A platform overhangs one end of a machine frame and carries a gear reducer on a 10 mm deck; this bearer supports the deck from below, and there are two in each machine. Measured outward from the frame beam's outer face, it reaches the inside of the platform's edge beam at 655 mm, with its top level with both beams. A diagonal strut 50 mm wide props its underside, centred 567 mm out at 40° under one bearer and 493 mm out at 44° under the other; the reducer loads it between 290 and 540 mm out with 4 kN in running and 9 kN for a moment at each start, in a wet plant, and 120 are needed a year.

Here the load is vertical and the top only has to take a weld to the deck, so a channel on edge suits. I use 100 × 50 × 6 in S235, whose section modulus is 33 cm³.

Ignoring the strut, the starting load at 415 mm out gives 9 kN × 0.415 × 0.24 / 0.655 = 1.4 kNm, or about 41 MPa. The strut lowers that further, so nothing heavier is needed.

The 50 mm flange matches the strut's width. The strut is a channel too, set with its toes the same way as the bearer's, so it is welded along its back and across both its flanges; its toe side is open. Both ends are sawn square, because they butt against the frame beam and the edge beam's toes. With no holes and no mitres, the same 655 mm piece serves either side; its toes can face either way. It is welded in the frame jig and painted with the frame.

CAD program (CadQuery, mm):

```python
"""Inner bearer, drawn along z from its edge beam end; x is upright in the machine and the toes point to +y."""

import cadquery as cq

END_Y = 1490
SMALL = 100
TOE = 50
WEB = 6
EDGE_Y = -2195
depth = SMALL
length = -EDGE_Y - END_Y - TOE

bar = (
    cq.Workplane("XY")
    .moveTo(-depth / 2, 0)
    .lineTo(depth / 2, 0)
    .lineTo(depth / 2, TOE)
    .lineTo(depth / 2 - WEB, TOE)
    .lineTo(depth / 2 - WEB, WEB)
    .lineTo(-depth / 2 + WEB, WEB)
    .lineTo(-depth / 2 + WEB, TOE)
    .lineTo(-depth / 2, TOE)
    .close()
    .extrude(length)
)

result = bar
```
